When a drone launcher fires, its rail is kicked backward with 1,100 N, and two stakes driven into loose sand must hold it. Design the piece that ties the rail's foot to those stakes. The rail is 100 mm wide. Four M6 screws, 22 mm either side of its centreline and 58 and 152 mm from its foot end, pass up through its floor into a winch and can clamp this piece beneath. The stakes are 40 × 40 × 4 mm angles, one on each side, driven with the corner pointing up the rail. The foot's edge rests on the ground and the rail rises at 15°, so the room underneath grows from nothing by 27 mm for every 100 mm. Sand gets everywhere, and the stakes are hammered in and pulled at each site. Yearly need: 100.

A flat plate does the whole job, since the recoil lies in its plane: 5 mm of 5052-H32, laser-cut and anodised, on the winch's own four screws. It begins 40 mm from the foot, where there are 10 mm of room below the rail.

An ear on each side has a pointed opening that matches the angle, with 2 mm of play on its faces so that sandy stakes still slide. The stakes stand 88 mm off centre, which keeps their inner edges 10 mm from the rail's walls.

Each stake takes 550 N, and its corner bears on the front of the opening. About 10 mm of metal lies ahead of it across a 66 mm span: 550 × 66 / 8 = 4.5 N m, or some 50 MPa, against a yield near 190. The plate is 260 mm wide over the ears and narrows to 88 mm ahead of them, with a window in the middle.

The model, in build123d:

```python
"""Stake plate. Under the rail's foot, on the winch's screws. An ear on each side takes a stake, its hollow side aft."""

import math
from build123d import *

CUT = Mode.SUBTRACT
HANDS = (1, -1)  # right, left
UP = (0, 0, 1)
DOWN = (0, 0, -1)
CLEAR = {3: 3.4, 4: 4.5, 5: 5.5, 6: 6.6, 8: 8.2}  # ISO 273, but closer for M8


def sin(angle):
    return math.sin(math.radians(angle))


def tan(angle):
    return math.tan(math.radians(angle))


def aim(at, way):
    """A place whose z points that way."""
    return Plane(origin=at, z_dir=way).location


def shape(points, r=0):
    """A polygon with its corners rounded to r, or to a corner's own third number."""
    with BuildSketch() as sketch:
        Polygon(*[p[:2] for p in points], align=None)
        for p in points:
            if radius := p[2] if len(p) > 2 else r:
                fillet(sketch.vertices().sort_by_distance((*p[:2], 0))[0], radius)
    return sketch.sketch


def oblong(x0, x1, y0, y1, r=0):
    return shape([(x0, y0), (x1, y0), (x1, y1), (x0, y1)], r)


def prism(sketch, z0, z1, mode=Mode.ADD, taper=0):
    extrude(sketch.moved(Pos(0, 0, z0)), amount=abs(z1 - z0), dir=UP if z1 > z0 else DOWN, taper=taper, mode=mode)


def turned(profile, mode=Mode.ADD):
    """Revolves (radius, z) corners about z."""
    revolve(shape(profile).moved(Rot(90, 0, 0)), Axis.Z, mode=mode)


def drill(holes):
    """Jig-drilled holes, each ending in the drill's point."""
    for hole in holes:
        r, depth = hole.get("ream", hole["d"]) / 2, hole["depth"]
        wide = hole.get("tap", 2 * r) / 2
        rim = hole.get("countersink", 2 * wide) / 2
        mouth = [(rim, -2), *([(rim, 0), (wide, rim - wide)] if rim > wide else []), *([(wide, hole["tap_depth"]), (r, hole["tap_depth"])] if "tap" in hole else [])]
        with BuildPart(mode=Mode.PRIVATE) as tool:
            turned([(0, -2), *mouth, (r, depth), (0, depth + r / tan(59))])
        add(tool.part.moved(aim(hole["at"], hole["along"])), mode=CUT)


def plate(outline, thickness, holes=()):
    with BuildPart() as part:
        prism(outline, 0, thickness)
        drill(holes)
    return part.part


WINCH = (40, 170)
WINCH_HALF = 44
WINCH_SCREWS = [(hand * 22, y) for y in (58, 152) for hand in HANDS]
STAKE_W = 40
STAKE_T = 4
STAKE_AT = (88, 68)
STAKE_PLAY = 2
STAKE_PLATE_T = 5
STAKE_RIM = 9
STAKE_WINDOW = (-32, 32, 72, 140)
STAKE_DEEP = (STAKE_W + STAKE_T) * sin(45)  # from its corner to the edges of its legs

(x, y), half = STAKE_AT, STAKE_DEEP + STAKE_PLAY
back, tip = y - STAKE_DEEP / 2 - STAKE_PLAY, y + STAKE_DEEP / 2 + STAKE_PLAY / sin(45)
edge = [(x + half + STAKE_RIM, WINCH[0], 10), (x + half + STAKE_RIM, y, 20), (x + STAKE_RIM, tip + STAKE_RIM, 20), (WINCH_HALF, tip + STAKE_RIM + 10, 12), (WINCH_HALF, WINCH[1], 5)]
with BuildSketch() as outline:
    add(shape(edge + [(-u, v, r) for u, v, r in edge[::-1]]))
    for hand in HANDS:
        add(shape([(-half, back), (half, back), (half, tip - half), (0, tip), (-half, tip - half)], 1).moved(Pos(hand * x, 0)), mode=CUT)
    add(oblong(*STAKE_WINDOW, 12), mode=CUT)
    with Locations(*WINCH_SCREWS):
        Circle(CLEAR[6] / 2, mode=CUT)

result = plate(outline.sketch, STAKE_PLATE_T)
```
